Three diodes of a rectifier module return their current through this conductor, 300 A DC in all, from the minus screw. Datum: the screw's axis; x along the diode row, y rearwards, z from the heat sink.

- Below: solderable pads of 20.5 x 22 mm at x −50.5, −25 and 0.5, y 1, z 4.63 with solder. They move apart with heat.
- Above: a diode with a 13.5 mm square foot on each pad's centre. The last diode's upper plate reaches x 8.75 and is live; keep 2 mm away.
- Housing: top at z 30 with a slot at x 11.8, 2 mm wide and 21.5 mm long, centred on y 0. It is lowered over this part and moves slightly with temperature. Side wall at x 13.3.
- An M8 nut lies under the screw; the clamp is 4,400 N.
- Hard resin at z 18.5 to 26.5, in a space 24.5 mm long, must hold it against cable pull.
- Number needed: 50,000 a year.

The pads and the slot lie in one line, so a single copper strip can run along the row, turn up at its end and fold back over the nut. It is 1.5 x 21 mm, nickel plated, and loaded to 300 / 31.5 = 9.5 A/mm². Only at the fold, where notches leave 18 mm of width for about 5 mm, is it 300 / 27 = 11.1 A/mm². A progressive die forms it, with the tab left upright to pass the slot.

The rail is three flat pads with humps between them, which flex when the pads move apart. The riser stands at x 11.8, 2.3 mm from the last diode's plate. Since the pads' centre line is 1 mm behind the slot's, the riser steps forward by 1 mm just above the rail.

An arch in the riser at z 14.5 bulges inwards, away from the side wall, and takes up the housing's movement.

Higher up, two 1 mm ears grip the resin. Notches mark the fold, and the 9.6 x 8.4 mm hole lets the tab find its nut.

CAD program (build123d, mm):

```python
"""Minus terminal. Its foot is the minus rail, which carries three diodes and lies back from the front wall.

Drawn a quarter turn from the brief's datum: y here is the brief's x, and x here points forwards, against the brief's y.
"""

from math import pi
from types import SimpleNamespace
from build123d import *

TOP_Z = 30
BASE_T = 3
DC = SimpleNamespace(d=8, pitch=1.25, hole=8.4, width=21, reach=11.8, clip=1.8,
                     head_af=14, head_h=5.5, head_face=12, cross=7.8, cross_w=1.4, cross_depth=4,
                     washer_d=18, washer_t=1.5, spring_d=12.7, spring_t=2,
                     shank=7.1, washer_bore=7.4,            # the thread is rolled with the washers on
                     sleeve_l=24.5, sleeve_w=3.9,           # inside
                     length=16, nut_af=13, nut_h=6.8)       # screw length and ISO 4032 nut
PHASE_PITCH = 25.5
DC_X = 25
DC_Y = -17.5
STRIP_T, FOLD_R, TAB_NOSE = 1.5, 1.5, 10                    # the plated tab folds over one thickness
BEND_R = 1.2                                                # bends made in the die, before plating
HOLE_STRETCH = 1.2                                          # the oblong hole finds the nut after folding
NOTCH, NOTCH_L, NOTCH_R, NOTCH_Z = 1.5, 5, 0.75, 27.7       # the tab folds between these notches
MINUS_Y = -16.5
RAIL_W, PAD_L, HUMP_RISE = DC.width, 19.5, 1.8              # a rail is three pads with humps between them
FOIL_T = 0.3
TILE_T = 0.63
SOLDER_T = 0.2                                              # under and over each clad tile
ARCH_RISE = 3.1
ARCH_Z = 14.5
JOG_Z, JOG_L = 7.5, 3                                       # the minus riser steps forward from its rail
EAR, EAR_L, EAR_Z = 1, 3, 22.5                              # the epoxy grips two ears on each riser
TILE_Z = BASE_T + SOLDER_T + FOIL_T
RAIL_Z = TILE_Z + TILE_T + FOIL_T + SOLDER_T
MID_R, FOLD_MID_R = BEND_R + STRIP_T / 2, FOLD_R + STRIP_T / 2
PHASE_X = [-PHASE_PITCH, 0, PHASE_PITCH]
ARCH = [(-ARCH_RISE, 0), (0, ARCH_RISE), (ARCH_RISE, 0)]
RAIL_MID = RAIL_Z + STRIP_T / 2
RAIL = [(x + along, RAIL_MID + rise) for x in PHASE_X
        for along, rise in ((-PHASE_PITCH / 2, HUMP_RISE), (-PAD_L / 2, 0), (PAD_L / 2, 0))]
MINUS_ARCH = [(DC.reach - rise, ARCH_Z + along) for along, rise in ARCH]
MINUS_RAIL = [*[(x - DC_X, z) for x, z in RAIL[1:-1]], (DC.reach, RAIL_MID)]


def bent_strip(plane, path, width, fold=()):
    with BuildPart() as strip:
        with BuildSketch(plane):
            with BuildLine():
                FilletPolyline(path, radius=MID_R)
                if fold:
                    FilletPolyline(path[-1], *fold, radius=FOLD_MID_R)
            trace(line_width=STRIP_T)
        extrude(amount=width / 2, both=True)
    return strip.part


def upright_hole_z(size):
    """Height of a tab's hole before the tab is folded."""
    return TOP_Z - FOLD_R + FOLD_MID_R * pi / 2 + size.reach - FOLD_MID_R


def terminal(size, path, folded):
    """A strip along path, its riser, and the tab: folded over the nut, or upright as stamped."""
    riser = Plane.XZ.offset(-size.reach)
    if folded:
        tab = Plane.XY.offset(TOP_Z + STRIP_T / 2)
        top, fold = NOTCH_Z, [(size.reach, tab.origin.Z), (-TAB_NOSE, tab.origin.Z)]
    else:
        tab = Plane((0, size.reach, upright_hole_z(size)), x_dir=(1, 0, 0), z_dir=(0, 1, 0))
        top, fold = tab.origin.Z + TAB_NOSE, []
    strip = bent_strip(Plane.YZ, [*path, (size.reach, top)], size.width, fold)
    with BuildPart() as piece:
        add(strip)
        with BuildSketch(tab):
            SlotOverall(size.hole + HOLE_STRETCH, size.hole, rotation=90)
            with GridLocations(size.width, 0, 2, 1):
                with Locations((0, -TAB_NOSE)):                             # clipped corners
                    RegularPolygon(size.clip, 4)
                with Locations((0, size.reach - FOLD_MID_R - NOTCH_R + NOTCH_L / 2)):
                    RectangleRounded(2 * NOTCH, NOTCH_L, NOTCH_R)
        extrude(amount=STRIP_T, both=True, mode=Mode.SUBTRACT)
        with BuildSketch(riser), GridLocations(size.width, 0, 2, 1), Locations((0, NOTCH_Z + NOTCH_L / 2)):
            RectangleRounded(2 * NOTCH, NOTCH_L, NOTCH_R)
        extrude(amount=STRIP_T, both=True, mode=Mode.SUBTRACT)
        with BuildSketch(riser), GridLocations(size.width, 0, 2, 1), Locations((0, EAR_Z)):
            RectangleRounded(2 * EAR, EAR_L, NOTCH_R)
        extrude(amount=STRIP_T / 2, both=True)
    return piece.part


folded = True

strip = terminal(DC, [(DC.reach, JOG_Z), *MINUS_ARCH], folded)
rail = bent_strip(Plane.YZ.offset(DC_Y - MINUS_Y), [*MINUS_RAIL, (DC.reach, JOG_Z + JOG_L)], RAIL_W)
with BuildPart() as piece:
    add([strip, rail])

result = piece.part
```
